A vacuum chamber's box-shaped lid needs its back wall, 100 a year. The datum is the middle of the outer face's lower edge, with x to the right as seen from the front and z up. Side walls stand at x ±170 and hold it with M6 screws at z 10, 55 and 100. The top plate lies on it at z 110, with M6 screws at x ±45 and ±135. All these screws are 7.5 mm inside the outer face. Two hinge lugs bolt on outside with M5 screws at x ±140, z 20.8 and 34.8, and an M4 earth screw sits at x 90, z 14. At −95 kPa the lower edge lands on a rim with 7.7 N per millimetre. The rim's seal groove is 10.6 mm wide and centred 7.5 mm inside the outer face.

The lower edge does the sealing, so it stays plain: no groove and no holes. With a 15 mm wall it covers the 10.6 mm groove and rests on 2.2 mm of rim at each side. There, 7.7 N/mm on 4.4 mm is under 2 MPa.

The same thickness serves the vacuum. As a beam of 340 mm between the side walls, the plate sees 0.095 × 340² / 8 × 6 / 15² = 37 MPa, far below the yield of 6061-T6. It also leaves metal around M6 threads in the middle of the edges.

It is milled from plate and anodised with all its threads plugged: the anodic film insulates, and the earth screw needs bare metal in its thread to earth the lid. The M5 threads for the lugs are 9.5 mm deep and the earth's M4 thread 9 mm, all blind, so that air can't pass along a screw. The top edge has M6 threads 12.5 mm deep and the ends 10.5 mm.

The model, in CadQuery:

```python
"""Lid rear."""

from math import radians, tan
import cadquery as cq

DOWN = (0, 0, -1)
FRONT = (0, -1, 0)
SIDES = (1, -1)  # right, left
PITCH = {3: 0.5, 4: 0.7, 5: 0.8, 6: 1, 8: 1.25}
DRILL_POINT = 140
WIDTH = 370
WALL = 15
INNER = WIDTH / 2 - WALL
PLATE_THREAD = 12.5
END_SCREW_X = (-135, -45, 45, 135)
LID_WALL_H = 110
LID_GAP = 1.2
LID_SCREW_Z = (10, LID_WALL_H / 2, LID_WALL_H - 10)
HINGE_X = 140
HINGE_DOWN = 6
LUG_SCREW_Z = (28, 42)
LID_EARTH = (90, 14)


def holes(body, points, way, d, depth):
    for at in points:
        plane = cq.Plane(origin=at, normal=way)
        body = body.cut(cq.Workplane(plane).circle(d / 2).extrude(depth))
    return body


def drilled(body, points, way, d, depth, angle=DRILL_POINT):
    """Blind holes that end in the drill's point."""
    tip = depth + d / 2 / tan(radians(angle / 2))
    drill = (
        cq.Workplane("XZ")
        .polyline([(0, 0), (d / 2, 0), (d / 2, depth), (0, tip)])
        .close()
        .revolve(360, (0, 0, 0), (0, 1, 0))
        .val()
    )
    for at in points:
        body = body.cut(drill.moved(cq.Plane(origin=at, normal=way).location))
    return body


def tapped(body, points, way, d, depth):
    """Blind threads, drilled three pitches deeper."""
    body = holes(body, points, way, d, depth)
    return drilled(body, points, way, round(d - PITCH[d], 1), depth + 3 * PITCH[d])


def end_plate(height, screw_z):
    """The rear wall of the lid; its outer face is y = 0."""
    body = cq.Workplane("XY").box(2 * INNER, WALL, height).translate((0, -WALL / 2, height / 2))
    for s in SIDES:
        body = tapped(body, [(s * INNER, -WALL / 2, z) for z in screw_z], (-s, 0, 0), 6, 10.5)
    return tapped(body, [(x, -WALL / 2, height) for x in END_SCREW_X], DOWN, 6, PLATE_THREAD)


part = end_plate(LID_WALL_H, LID_SCREW_Z)
part = tapped(part, [(s * HINGE_X, 0, z - HINGE_DOWN - LID_GAP) for s in SIDES for z in LUG_SCREW_Z], FRONT, 5, 9.5)
part = tapped(part, [(LID_EARTH[0], 0, LID_EARTH[1])], FRONT, 4, 9)

result = part
```
